- Purpose: soften the end of each closing stroke in garden snips, before metal meets metal.
- It sits on a steel stud. Datum: the face of the stud's 5.4 mm collar.
- From that face outward, the stud has a groove 3.3 mm across and 1 mm wide, then a nose 4 mm across that ends 2.45 mm from the datum.
- A flat metal landing, at least 9 mm across, closes on the nose, nearly parallel to the collar. The bumper must meet it about 0.65 mm before the nose does and must not get pinched under the nose.
- The nose takes the hard squeeze; the bumper only its own compression, thousands of times a season.
- It must hold without glue and be replaceable by hand.
- Oil, sap and rain.
- Yearly quantity: 50,000.

Oil rules out natural rubber, so this is nitrile (NBR), compression-moulded as a small ring-shaped cap.

It stands 3.1 mm high on the collar, 0.65 mm above the steel nose, and is squeezed by about a fifth of its height before the metal meets. The outside swells from the crown to 8.4 mm at the base, so the first touch is soft and the force builds up.

The crown is open. Its 4.5 mm bore leaves 0.25 mm all round the nose, so the steel lands directly on metal and the rubber has room to bulge inward. Whether the lip stays clear on an oily landing is to be tested.

At the base, an inner bead 3.3 mm across and 1 mm high fits the stud's groove. It has to stretch over the 4 mm nose, 0.35 mm a side, which a thumb can do. A 0.4 mm flare at the bottom starts it on.

The part in FreeCAD (millimetres):

```python
"""Bumper. A rubber cap that sits on the stop stud's collar.

Drawn crown down: the open crown is at z = 0, the base that meets the collar's face at z = 3.1.
"""

import FreeCAD as App
import Part
from FreeCAD import Vector

BUMPER_D = 8.4
BUMPER_H = 3.1
STOP_D = 4
BEAD_D = 3.3
BEAD_H = 1
BUMPER_BORE = 4.5
BUMPER_LIP = 0.25
BEAD_LEAD = 0.4

bore, bead = BUMPER_BORE / 2, BEAD_D / 2
lip = Vector(bore + BUMPER_LIP, 0, 0)
rim = Vector(BUMPER_D / 2, 0, BUMPER_H)
outside = Part.Arc(lip, Vector(BUMPER_D * 0.39, 0, BUMPER_H * 0.3), rim).toShape()  # it ends flat at the open crown
inside = Part.makePolygon([
    rim,
    Vector(STOP_D / 2, 0, BUMPER_H),
    Vector(bead, 0, BUMPER_H - BEAD_LEAD),
    Vector(bead, 0, BUMPER_H - BEAD_H),
    Vector(bore, 0, BUMPER_H - BEAD_H),
    Vector(bore, 0, 0),
    lip,
])
profile = Part.Face(Part.Wire([outside] + inside.Edges))
bumper = profile.revolve(Vector(0, 0, 0), Vector(0, 0, 1), 360)

result = bumper
Part.show(result)
```
